One part closes the gear room of a valve actuator and carries what sits above. Datum: output axis; tops of the housing's posts, z=0; mm.
- Posts, M4: (-56,-23) (0,44) (16,-42) (38,22).
- Output bush 18 across, flange seat z=-17.2.
- Key-shaft bush 12 across at (-46,-35), z=-5.7 to 2.3.
- Fixed pins: 5 at (-39.5,0.5), 6 at (-27.6,28.7), 6 at (22,0), ending at z=0.2, -1.1, -5.5. Gears reach z=-7, -13.5, -20.5.
- Gear motor, face z=3.5, 12 boss at (-31.2,-27.1); M3 on radius 15.5 about (-25,-23.8), at 28°, 148°, 268°.
- Circuit board z=13.5, M3: (28,-44.5) (37,31) (8.3,33) (-53.5,44).
- Switches z=21.5, M2: (-26.9,1.9) (-26.9,11.3).
- 5 W heater, M2: (-59,-7.2) (-43,7.2). Earth screw M4: (7,-30).
- Loads: 0.8 kN between output and second pin; 1.1 kN at the third.
- 10,000 yearly.

Gears need their pins held parallel, the motor needs an earth and the heater needs something to spread its warmth. Die-cast aluminium A380 does all three, and it brings bosses at many heights in one shot. Bores are then drilled, reamed and tapped.

The plate is 105 x 100 mm and 3.5 mm thick. Bosses hang from it to just above each gear, so the pins are gripped close to their load. Webs, 3.5 mm thick at their tips, run from the output boss to each pin. They brace the bosses but don't spare the plate: only about 0.3 kN of the tooth load runs along its web, while the rest and the stop's 1.1 kN act across. The stop is the worst case. The housing holds the pin's other end, so about two thirds, 0.73 kN, reaches the boss's tip, 17.2 mm below the plate. That is 12.6 N m, and the plate alone would bend to 0.95 x 12,600 / (7.6 x 3.5²) = 130 MPa round the boss, against A380's yield of 160 MPa.

Four posts and three pins can't all locate one casting. The output bush and the second pin do, the latter with 0.03 mm of play. The other two pin seats have 0.15 mm. All three are countersunk, so the deck finds its pins blind.

On top, drafted posts carry the board and a rib carries the switches, with blind tapped holes. The earth and heater threads go right through above the gears, so the deck must be washed free of chips before it is fitted.

The model, in FreeCAD:

```python
"""Deck. Here z=0 lies 0.5 mm above the tops of the housing's posts, so heights are 0.5 less than the brief's."""

import math

import FreeCAD as App
import Part
from FreeCAD import Vector

DRAFT = 1
PARTITION_X = 38  # the housing's wall between the gear room and the well for the fitter's cables; the fourth post stands in it
MANUAL = (-46, -35)
STAGES = [(0.8, 21, 51, 0), (1.25, 11, 38, 0.4), (1.5, 11, 42, 0.4)]  # module, pinion, wheel, profile shift
PLAY = 0.3
PINION_Z, FIRST_Z, SECOND_Z, WHEEL_Z = (-13.5, -6.5), (-20.3, -13, -7.5), (-30, -20, -14), (-30, -21)
FIRST_PIN, SECOND_PIN, PIN_SEAT, THRUST_T = (5, 30), (6, 40), 10, 1.6
MOTOR_BEARING, FIRST_RADIUS = 28, 39.5  # the motor's direction from the manual shaft; the first gear's distance from the output
STOP = (22, 0)
BUSH_Z = -36
MOTOR_OFF = 7
MOTOR_RING = 15.5
DECK_Z, DECK_T, DECK_X, DECK_W = 3, 3.5, (-62, 43), 100
DECK_POSTS = [(-56, -23), (0, 44), (16, -42), (PARTITION_X, 22)]
EARTH, EARTH_Z = (7, -30), 6
HEATER = (-51, 0)
HEATER_HOLES = (15.9, 14.3)
SWITCH = (-26.9, 6.6)
SWITCH_Z = 21
SWITCH_HOLES = 9.5
BOARD_Z = 13
BOARD_POSTS = [(28, -44.5), (37, 31), (8.3, 33), (-53.5, 44)]
UP = Vector(0, 0, 1)


def polar(r, angle, about=(0, 0)):
    return about[0] + r * math.cos(math.radians(angle)), about[1] + r * math.sin(math.radians(angle))


def bearing(a, b):
    return math.degrees(math.atan2(b[1] - a[1], b[0] - a[0]))


def meet(a, ra, b, rb):
    """The point ra from a and rb from b, on the left of the line from a to b."""
    d = math.dist(a, b)
    return polar(ra, bearing(a, b) + math.degrees(math.acos((ra**2 + d**2 - rb**2) / (2 * ra * d))), a)


ORIGIN = (0, 0)
CENTRES = [m * (pinion + wheel) / 2 for m, pinion, wheel, _ in STAGES]
MOTOR = polar(STAGES[0][0] * STAGES[0][1], MOTOR_BEARING, MANUAL)
MOTOR_CENTRE = polar(MOTOR_OFF, MOTOR_BEARING, MOTOR)
MOTOR_SCREWS = [polar(MOTOR_RING, MOTOR_BEARING + a, MOTOR_CENTRE) for a in (0, 120, 240)]
FIRST = meet(MOTOR, CENTRES[0], ORIGIN, FIRST_RADIUS)
SECOND = meet(FIRST, CENTRES[1], ORIGIN, CENTRES[2])
DECK_UNDER = DECK_Z - DECK_T
UPPER_BUSH_Z = WHEEL_Z[1] + PLAY + 3
SWITCH_SCREWS = [(SWITCH[0], SWITCH[1] + i * SWITCH_HOLES / 2) for i in (-1, 1)]
HEATER_SCREWS = [(HEATER[0] + i * HEATER_HOLES[0] / 2, HEATER[1] + i * HEATER_HOLES[1] / 2) for i in (-1, 1)]


def flat(*points):
    """A flat face, from its (x, y, z) corners."""
    return Part.Face(Part.makePolygon([Vector(*point) for point in (*points, points[0])]))


def turned(*points):
    """A body of revolution about z, from (r, z) corners."""
    return flat(*[(r, 0, z) for r, z in points]).revolve(Vector(0, 0, 0), UP, 360)


def post(r, tip, root, draft=DRAFT):
    """A boss of radius r at its tip, which grows toward its root; with negative draft, a cored hole from its mouth."""
    return turned((0, tip), (r, tip), (r + abs(root - tip) * math.tan(math.radians(draft)), root), (0, root))


def rib(a, b, tip, root, t=2, draft=DRAFT):
    """A rib from a to b, t thick at its tip."""
    length = math.dist(a, b)
    thin = t / 2
    thick = thin + abs(root - tip) * math.tan(math.radians(draft))
    middle = flat((0, -thin, tip), (0, thin, tip), (0, thick, root), (0, -thick, root)).extrude(Vector(length, 0, 0))
    start = flat((0, 0, tip), (0, thin, tip), (0, thick, root), (0, 0, root)).revolve(Vector(0, 0, 0), UP, 180)
    end = start.rotated(Vector(length / 2, 0, 0), UP, 180)
    body = middle.multiFuse([start, end]).removeSplitter()
    return body.rotated(Vector(0, 0, 0), UP, bearing(a, b)).translated(Vector(*a, 0))


PINS = [(FIRST, FIRST_PIN[0], FIRST_Z[0]), (SECOND, SECOND_PIN[0], SECOND_Z[0] - THRUST_T), (STOP, SECOND_PIN[0], BUSH_Z)]  # place, diameter, top of the housing's boss that holds its lower end


def drilled(d, z0, z1):
    return turned((0, z0), (d / 2, z0), (d / 2, z1), (0, z1 + math.copysign(0.18 * d, z1 - z0)))


def countersink(d, z):
    """The lead-in of a hole that goes up from z."""
    return turned((0, z), (d / 2, z), (0, z + d / 2))


DECK_BORES = [(ORIGIN, 18), (MANUAL, 12)]  # H7; the bushes are sold oversize, r6
SEAT_PLAYS, SEAT_LEAD = (0.15, 0.03, 0.15), 2  # the output's bush and the second pin locate the deck; the other two seats are relieved
SEAT_MOUTHS = (FIRST_Z[2] + PLAY, SECOND_Z[2] + PLAY, UPPER_BUSH_Z)
DECK_SEATS = [(at, d + play, mouth, top - PIN_SEAT + length + 1)  # place, diameter, mouth, and the end that shuts the pin in
              for (at, d, top), (_, length), play, mouth in zip(PINS, (FIRST_PIN, SECOND_PIN, SECOND_PIN), SEAT_PLAYS, SEAT_MOUTHS)]
DECK_HOLES = [(MOTOR, 12.3), *[(at, 3.4) for at in MOTOR_SCREWS], *[(at, 4.5) for at in DECK_POSTS]]
DECK_TAPS = [(at, 3, 2.5, BOARD_Z, 6) for at in BOARD_POSTS] + [(at, 2, 1.6, SWITCH_Z, 6) for at in SWITCH_SCREWS]  # place, thread, drill, face, depth
DECK_THROUGH_TAPS = [(EARTH, 4, 3.3, EARTH_Z), *[(at, 2, 1.6, DECK_Z) for at in HEATER_SCREWS]]


def deck_plate(r=12, draft=3):
    """The bare plate, with corners of radius r at its underside, which narrows upward."""
    inset = DECK_T * math.tan(math.radians(draft))
    (x0, x1), y = DECK_X, DECK_W / 2
    along = flat(
        (x0 + r, -y, DECK_UNDER), (x0 + r, y, DECK_UNDER), (x0 + r, y - inset, DECK_Z), (x0 + r, inset - y, DECK_Z)
    ).extrude(Vector(x1 - x0 - 2 * r, 0, 0))
    across = flat(
        (x0, r - y, DECK_UNDER), (x1, r - y, DECK_UNDER), (x1 - inset, r - y, DECK_Z), (x0 + inset, r - y, DECK_Z)
    ).extrude(Vector(0, DECK_W - 2 * r, 0))
    corner = Part.makeCone(r, r - inset, DECK_T, Vector(0, 0, DECK_UNDER), UP, 90)
    places = [(x1 - r, y - r, 0), (x0 + r, y - r, 90), (x0 + r, r - y, 180), (x1 - r, r - y, 270)]
    corners = [corner.rotated(Vector(0, 0, 0), UP, angle).translated(Vector(cx, cy, 0)) for cx, cy, angle in places]
    return along.multiFuse([across, *corners]).removeSplitter()


def deck_casting():
    deck = deck_plate()
    pins = list(zip((FIRST, SECOND, STOP), (5, 6.5, 7), SEAT_MOUTHS))
    for at, r, tip in [(ORIGIN, 12, UPPER_BUSH_Z), (MANUAL, 8.5, PINION_Z[1] + PLAY), *pins]:
        boss = post(r, tip, DECK_UNDER, 2).rotated(Vector(0, 0, 0), UP, bearing(at, ORIGIN))  # the seam goes under the web
        deck = deck.fuse(boss.translated(Vector(*at, 0)))
    for at, _, tip in pins:  # webs that brace each pin's boss against the output's
        deck = deck.fuse(rib(ORIGIN, at, tip + 1, DECK_UNDER, 3.5, 2))
    for at in BOARD_POSTS:
        deck = deck.fuse(post(3, BOARD_Z, DECK_Z, 2).translated(Vector(*at, 0)))
    deck = deck.fuse(rib(*SWITCH_SCREWS, SWITCH_Z, DECK_Z, 4.6, 1.5))
    deck = deck.fuse(post(4.3, EARTH_Z, DECK_Z, 5).translated(Vector(*EARTH, 0)))
    deck = deck.removeSplitter()
    sides = sorted(deck.Faces, key=lambda face: face.Area)[-2:]
    roots = [root for side in sides for root in side.Wires if not root.isSame(side.OuterWire)]
    deck = deck.makeFillet(0.6, [edge for root in roots for edge in root.Edges])
    for at, d, *_ in DECK_BORES + DECK_SEATS:
        deck = deck.cut(post(d / 2 - 0.9, DECK_Z, UPPER_BUSH_Z, 1.5).translated(Vector(*at, 0)))
    return deck


deck = deck_casting()
for at, d, *_ in DECK_BORES + DECK_HOLES + DECK_THROUGH_TAPS:
    deck = deck.cut(Part.makeCylinder(d / 2, EARTH_Z - UPPER_BUSH_Z, Vector(*at, UPPER_BUSH_Z)))
for at, d, mouth, end in DECK_SEATS:
    deck = deck.cut(drilled(d, mouth, end).translated(Vector(*at, 0)))
    deck = deck.cut(countersink(round(d) + SEAT_LEAD, mouth).translated(Vector(*at, 0)))
for at, d, drill, top, deep in DECK_TAPS:
    deck = deck.cut(Part.makeCylinder(d / 2, deep, Vector(*at, top - deep)))
    deck = deck.cut(drilled(drill, top, top - deep - 2).translated(Vector(*at, 0)))

result = deck
Part.show(result)
```
